This right-hand upright joins a robot's base to the beam that carries its head. From its foot, its inner face and its centre line, front negative: six M8 threads in the base lie at 20 and 100 mm height, 40 mm apart, with 5 mm dowels at ±48 mm, 60 mm up. The beam is centred 515 mm up and 100 mm high; it has M5 threads at −24 and +48 mm, 44 mm above and below its centre, and 5 mm dowels at −12 mm, 44.5 mm above and below. Two rubber stops with M4 studs go at −51 mm, 19 mm above and below. A front cover needs M3 threads 27 mm outward, 16 mm above and below, and a top cap at ±57 mm. Starting the head takes 65 N along the beam, with 0.05 mm sway allowed; hitting its stop, 750 N. Yearly need: 300.

The column bends across its thin direction, so that depth decides the sway. An extruded 6063 box, 35 x 120 mm, has a second moment of about 248,000 mm⁴, less its outer grooves. Between the upper base screws and the lower beam screws 371 mm is free, and the pair sways by 65 × 371³ / (24 × 69,000 × 248,000) = 0.008 mm with rigid joints. The 750 N at the stop, shared by two columns, bends each at under 20 MPa even with its top free.

The inner wall is 5 mm thick, since it takes the screws, the dowels and the stops' threads; the outer one is 3 mm. Screw heads pass through large holes in the outer wall and clamp the inner wall alone, so the hollow section is not squeezed. Smaller holes outside let the beam's dowels in. The front wall is pierced only by the front cover's two threads, as nothing else is fastened to its face and any further hole would be drilled for no use.

At 565 mm the column ends level with the beam's top. Holes that place the beam over the base are cut on the mill.

The part in CadQuery (millimetres):

```python
"""Column right."""

import math
import cadquery as cq


def grid(us, vs):
    return [(u, v) for u in us for v in vs]


def both(half, middle=0):
    return (middle - half, middle + half)


def row(count, pitch, middle=0):
    return [middle + pitch * (k - (count - 1) / 2) for k in range(count)]


PITCH = {2: 0.4, 3: 0.5, 4: 0.7, 5: 0.8, 6: 1, 8: 1.25}
CLEAR = {3: 3.4, 4: 4.5, 5: 5.5, 6: 6.6, 8: 9}
SINK = {3: 6.5, 4: 8.2, 5: 10, 6: 12, 8: 14}
DOWEL_SLIP = {4: 4.03, 5: 5.03}
BASE_W = 640
BASE_H = 120
BASE_Z = 30
SIDE_SLOTS = (20, 100)
COLUMN_W, COLUMN_D, COLUMN_H, COLUMN_Y = 35, 120, 565, 427
COLUMN_IN, COLUMN_OUT, COLUMN_CELLS = 5, 3, [(-54, -18.5), (-15.5, 15.5), (18.5, 54)]
COLUMN_BOLTS, COLUMN_GROOVES = row(3, 40), (-53, -28, -12, 12, 28, 53)
COLUMN_CAP_SCREWS = grid([COLUMN_W / 2], both(57))
COLUMN_PINS, BEAM_PINS = grid(both(48), [BASE_H / 2]), grid(both(44.5), [-8])  # dowels square the bridge to the base
BEAM_Z = 545
BEAM_Y = 407
BEAM_PORTS = grid(both(44), (4, -68))
X_COVER_SCREW_X = 347
X_COVER_SCREW_Z = both(16)
SEAT_H = 14
GUIDE_H = 16
SADDLE_W = SEAT_H + GUIDE_H


def moved(points, du, dv):
    return [(u + du, v + dv) for u, v in points]


def across(axis, at=0):
    """The workplane square to an axis: (y, z) across X, (x, z) across Y, (x, y) across Z."""
    plane, origin = {"X": ("YZ", (at, 0, 0)), "Y": ("XZ", (0, at, 0)), "Z": ("XY", (0, 0, at))}[axis]
    return cq.Workplane(plane, origin=origin)


def holes(axis, points, d, start, end):
    return across(axis, (start + end) / 2).pushPoints(points).circle(d / 2).extrude(abs(end - start) / 2, both=True)


def tapped(axis, points, size, mouth, end):
    """Blind threads, drilled three pitches deeper."""
    drilled = end + math.copysign(3 * PITCH[size], end - mouth)
    return holes(axis, points, size, mouth, end).union(
        holes(axis, points, round(size - PITCH[size], 1), end, drilled)
    )


def counterbored(axis, points, size, mouth, seat, end):
    return holes(axis, points, SINK[size], mouth, seat).union(holes(axis, points, CLEAR[size], seat, end))


def column_profile():
    profile = (
        cq.Workplane("XY")
        .box(COLUMN_W, COLUMN_D, COLUMN_H, centered=(False, True, False))
        .edges("|Z")
        .fillet(1.5)
    )
    for low, high in COLUMN_CELLS:
        cell = (
            cq.Workplane("XY", origin=(COLUMN_IN, low, 0))
            .box(COLUMN_W - COLUMN_OUT - COLUMN_IN, high - low, COLUMN_H, centered=False)
            .edges("|Z")
            .fillet(0.5)
        )
        profile = profile.cut(cell)
    grooves = (
        cq.Workplane("XY")
        .pushPoints([(COLUMN_W - 0.4, y) for y in COLUMN_GROOVES])
        .rect(0.8, 3)
        .extrude(COLUMN_H)
    )
    return profile.cut(grooves)


def on_column(points):
    """Points (v, w) of the beam's section as (y, z) of a column."""
    return [(BEAM_Y - w - COLUMN_Y, BEAM_Z + v - BASE_Z) for v, w in points]


X_BUFFERS = grid(both(19), [SADDLE_W + 1])

front, middle = -COLUMN_D / 2, BEAM_Z - BASE_Z
cover_screws = moved(grid([X_COVER_SCREW_X], X_COVER_SCREW_Z), -BASE_W / 2, middle)

result = (
    column_profile()
    .cut(counterbored("X", grid(COLUMN_BOLTS, SIDE_SLOTS), 8, COLUMN_W, COLUMN_IN, 0))
    .cut(counterbored("X", on_column(BEAM_PORTS), 5, COLUMN_W, COLUMN_IN, 0))
    .cut(holes("X", on_column(X_BUFFERS), 4, 0, COLUMN_IN))
    .cut(holes("X", COLUMN_PINS + on_column(BEAM_PINS), DOWEL_SLIP[5], 0, COLUMN_IN))
    .cut(holes("X", on_column(BEAM_PINS), CLEAR[5], COLUMN_W - COLUMN_OUT, COLUMN_W))
    .cut(holes("Y", cover_screws, 3, front, COLUMN_CELLS[0][0]))
    .cut(tapped("Z", COLUMN_CAP_SCREWS, 3, COLUMN_H, COLUMN_H - 7))
)
```
